The foot stands under one column of a wheeled meeting table and carries it on two casters; 4,000 are needed a year, for rooms where shoes and mops strike them. Heights are from the floor and distances from the column's axis: the column, a tube 55 mm outside and 49 mm inside, rests at 194 mm and must not turn, and has two opposite inner ribs, 5 mm wide and 3.5 mm high, square to the line of the casters; an M12 bolt with a 24 mm washer comes up the axis, bears at 156 mm and pulls 21 kN; M10 x 15 caster stems stand 372 mm out on both sides, with their shoulders at 70 mm. One caster can push up with 600 N, up to 21 mm to the side of its stem, and the casters swivel in the space below 67 mm.

The sideways push twists each spoke as well as bending it, and the foot is in full view. I choose die-cast A380 aluminium, chromed, with every hollow open straight down or up, so that the die needs no side cores.

Each spoke is a channel with 4 mm walls, about 18 mm deep at the tip and 53 mm at the hub. At 200 mm from the axis, with the caster swung so that its wheel stands 21 mm outward of the stem, bending gives 600 x (172 + 21) / 2,240 = 52 MPa. Ribs 2.4 mm thick zigzag between the walls against the twist; the stress at their roots is to be tested.

A 48.6 mm spigot, 14 mm high, centres the column, and its two 5.3 mm slots take the ribs. The bolt bears on a 24 mm boss, held by six ribs to the hub's wall. The caster bosses are 23 mm across, leaving 6.5 mm round the thread, which is 18 mm deep for the 15 mm stem.

CAD program (FreeCAD, mm):

```python
"""Foot."""

from math import atan2, cos, degrees, radians, sin, tan
import FreeCAD as App
import Part
from FreeCAD import Vector

WIDTH = 800
COLUMN_D = 55
COLUMN_WALL = 3
FOOT_Z = 194
COLUMN_BORE = COLUMN_D - 2 * COLUMN_WALL
SPIGOT_D, SPIGOT_H, SPIGOT_WALL, GATE_D = COLUMN_BORE - 0.4, 14, 3.5, 20
KEY_W = 5
KEY_PLAY = 0.3
ROD_HOLE = 13
DRAFT = 1
PIN_DRAFT = 1.5
CORE_DRAFT = 2
CASTER_X, HUB_Z, HUB_FLAT, TIP_Z, BOSS_Z, BOSS_D = 372, 127, 33, 84, 70, 23
SPOKE_TOP, SPOKE_SLOPE, SPOKE_SPLAY, SPOKE_R, BLEND_R = 188, 13, 1.7, 4, 7
FOOT_WALL, RIB_T, ROOT_R = 4, 2.4, 1.2  # ribbed underside
RIBS = (20, 70, 116, 158, 196, 231, 263, 292, 318, 341, CASTER_X)  # they zigzag from wall to wall, against twist
HUB_BORE, HUB_DECK, HUB_RIBS, HUB_RIB_T, NUT_Z, NUT_BOSS_D = 49, 5, 6, 3.6, 156, 24
STEM_D = 10
STEM_TAP = 18
STEM_DRILL = 22
STEM_CORE_D, STEM_CORE_L = 8.3, 29
ORIGIN, X_AXIS, Y_AXIS, Z_AXIS = Vector(0, 0, 0), Vector(1, 0, 0), Vector(0, 1, 0), Vector(0, 0, 1)


def taper(d, height, draft):
    """A round boss or core that narrows upward."""
    return Part.makeCone(d / 2, d / 2 - height * tan(radians(draft)), height)


def flare(length, width, height):
    """A rectangular bar that widens upward by the draft."""
    growth = 2 * height * tan(radians(DRAFT))

    def rectangle(l, w, z):
        x, y = l / 2, w / 2
        return Part.makePolygon(
            [Vector(-x, -y, z), Vector(x, -y, z), Vector(x, y, z), Vector(-x, y, z), Vector(-x, -y, z)]
        )

    return Part.makeLoft([rectangle(length, width, 0), rectangle(length + growth, width + growth, height)], True, True)


def spigot():
    """Centres a casting in the column; its two slots take the column's ribs."""
    body = taper(SPIGOT_D, SPIGOT_H, DRAFT)
    top = max(body.Faces, key=lambda f: f.CenterOfMass.z)
    return (
        body.makeChamfer(1, top.Edges)
        .cut(taper(SPIGOT_D - 2 * SPIGOT_WALL - 1, SPIGOT_H, -3))
        .rotated(ORIGIN, Z_AXIS, 90)
        .cut(flare(KEY_W + KEY_PLAY, COLUMN_D, SPIGOT_H))
    )


def spoke(wall):
    """One spoke from the hub to its round tip, or with a wall the room inside it."""
    slope, splay = radians(SPOKE_SLOPE), radians(SPOKE_SPLAY)
    above = Part.makeBox(2 * WIDTH, 2 * WIDTH, WIDTH, Vector(-WIDTH, -WIDTH, -wall))
    above = above.rotated(ORIGIN, Y_AXIS, SPOKE_SLOPE).translated(Vector(0, 0, SPOKE_TOP))
    r = BOSS_D / 2 - wall
    end_x = CASTER_X + r * sin(splay) - CASTER_X * cos(splay)

    def corners(inset, z):
        tip_x, tip_y = CASTER_X + (r - inset) * sin(splay), (r - inset) * cos(splay)
        x = end_x + inset
        y = tip_y + (tip_x - x) * tan(splay)
        return [Vector(tip_x, -tip_y, z), Vector(tip_x, tip_y, z), Vector(x, y, z), Vector(x, -y, z)]

    def cap(points, inset):
        a, b, c, d = points
        arc = Part.Arc(a, Vector(CASTER_X + r - inset, 0, a.z), b).toShape()
        return Part.Face(Part.Wire([arc] + Part.makePolygon([b, c, d, a]).Edges))

    inset = (SPOKE_TOP - TIP_Z) * tan(radians(CORE_DRAFT))
    low, high = corners(0, TIP_Z), corners(inset, SPOKE_TOP)
    faces = [cap(low, 0), cap(high, inset)]
    for i, j in ((1, 2), (2, 3), (3, 0)):
        faces.append(Part.Face(Part.makePolygon([low[i], low[j], high[j], high[i], low[i]])))
    tip = Part.LineSegment(low[0], high[0]).toShape()
    faces.append(tip.revolve(Vector(CASTER_X, 0, 0), Z_AXIS, 180 - 2 * SPOKE_SPLAY).Faces[0])
    arm = Part.Solid(Part.Shell(faces)).cut(above)
    if not wall:
        normal = Vector(sin(slope), 0, cos(slope))
        top = max(arm.Faces, key=lambda f: f.CenterOfMass.dot(normal))
        arm = arm.makeFillet(SPOKE_R, sorted(top.Edges, key=lambda e: e.CenterOfMass.x)[1:])
    return arm


def under_foot():
    """All that lies under the sole of the foot."""
    half = [(HUB_FLAT, HUB_Z), (CASTER_X - BOSS_D / 2 - 1, TIP_Z), (WIDTH, TIP_Z), (WIDTH, 0)]
    points = [Vector(x, WIDTH, z) for x, z in half + [(-x, z) for x, z in half[::-1]]]
    return Part.Face(Part.makePolygon(points + points[:1])).extrude(Vector(0, -2 * WIDTH, 0))


def foot_body():
    """The outside of the foot; its origin is on the floor."""
    column = (
        taper(COLUMN_D, FOOT_Z - TIP_Z, -DRAFT)
        .rotated(ORIGIN, Z_AXIS, 90)
        .rotated(ORIGIN, X_AXIS, 180)
        .translated(Vector(0, 0, FOOT_Z))
    )
    arm = spoke(0)

    def at_column(edge):
        middle = edge.CenterOfMass
        return TIP_Z + 1 < middle.z < SPOKE_TOP and 1 < abs(middle.x) < HUB_FLAT

    body = column.fuse(arm).fuse(arm.rotated(ORIGIN, Z_AXIS, 180)).removeSplitter()
    body = body.makeFillet(BLEND_R, [e for e in body.Edges if at_column(e)]).cut(under_foot())
    boss = taper(BOSS_D, TIP_Z - BOSS_Z, DRAFT).rotated(ORIGIN, X_AXIS, 180)
    for x in (-CASTER_X, CASTER_X):
        body = body.fuse(boss.translated(Vector(x, 0, TIP_Z)))
    return (
        body.fuse(spigot().translated(Vector(0, 0, FOOT_Z)))
        .fuse(taper(GATE_D, SPIGOT_H, 3).translated(Vector(0, 0, FOOT_Z)))
    )


def rib_end(k):
    """Where the zigzag meets a wall of the spoke, at the level of the sole."""
    x = RIBS[k]
    z = TIP_Z + (HUB_Z - TIP_Z) * (CASTER_X - x) / (CASTER_X - HUB_FLAT)
    y = BOSS_D / 2 - FOOT_WALL + (CASTER_X - x) * tan(radians(SPOKE_SPLAY)) - (z - TIP_Z) * tan(radians(CORE_DRAFT))
    return Vector(x, (-1) ** k * y, z)


def foot_cores():
    """The hollows of the foot, all open downward: bays between the spokes' ribs, a star of ribs round the bolt's boss, and cored holes."""
    hub_wall = taper(HUB_BORE + FOOT_WALL - 1, FOOT_Z - TIP_Z, -DRAFT).rotated(ORIGIN, Z_AXIS, 180)  # seam off the bays
    bays = (
        spoke(FOOT_WALL)
        .cut(hub_wall.translated(Vector(0, 0, TIP_Z)))
        .cut(taper(BOSS_D + 0.2, FOOT_Z - TIP_Z, -PIN_DRAFT).translated(Vector(CASTER_X, 0, TIP_Z)))
    )
    for k in range(len(RIBS) - 1):
        inner, outer = rib_end(k), rib_end(k + 1)
        run = Vector(outer.x - inner.x, outer.y - inner.y, 0)
        rib = flare(run.Length + 1, RIB_T, FOOT_Z - TIP_Z).rotated(ORIGIN, Z_AXIS, degrees(atan2(run.y, run.x)))
        bays = bays.cut(rib.translated(outer - run * 0.5 - Vector(0, 0, 4)))
    below = under_foot()
    bays = bays.cut(below.translated(Vector(0, 0, -1)))
    bays = bays.makeFillet(ROOT_R, [e for e in bays.Edges if not below.isInside(e.CenterOfMass, 0.001, True)])

    ceiling = FOOT_Z - HUB_DECK
    hub = (
        taper(HUB_BORE, ceiling - HUB_Z + 1, PIN_DRAFT)
        .translated(Vector(0, 0, HUB_Z - 1))
        .cut(taper(NUT_BOSS_D, ceiling - NUT_Z, -DRAFT).translated(Vector(0, 0, NUT_Z)))
    )
    rib = flare(NUT_BOSS_D, HUB_RIB_T, ceiling - NUT_Z).translated(Vector(NUT_BOSS_D - 1, 0, NUT_Z + 2))
    for k in range(HUB_RIBS):
        hub = hub.cut(rib.rotated(ORIGIN, Z_AXIS, k * 360 / HUB_RIBS))
    hub = hub.makeFillet(ROOT_R, [e for e in hub.Edges if e.CenterOfMass.z > NUT_Z + 1.5])
    rod_core = taper(ROD_HOLE - 0.6, FOOT_Z + SPIGOT_H - FOOT_WALL - NUT_Z, CORE_DRAFT)
    hub = hub.fuse(rod_core.translated(Vector(0, 0, NUT_Z)))

    cores = hub.Solids + bays.Solids + bays.rotated(ORIGIN, Z_AXIS, 180).Solids
    for x in (-CASTER_X, CASTER_X):
        cores.append(taper(STEM_CORE_D, STEM_CORE_L, PIN_DRAFT).translated(Vector(x, 0, BOSS_Z)))
    return Part.makeCompound(cores)


rod_hole = Part.makeCylinder(ROD_HOLE / 2, COLUMN_D, Vector(0, 0, NUT_Z))

result = foot_body().cut(foot_cores()).cut(rod_hole)
for x in (-CASTER_X, CASTER_X):
    stem = Vector(x, 0, BOSS_Z)
    result = result.cut(Part.makeCylinder(STEM_D / 2, STEM_TAP, stem))
    result = result.cut(Part.makeCylinder((STEM_D - 1.5) / 2, STEM_DRILL, stem))

Part.show(result)
```
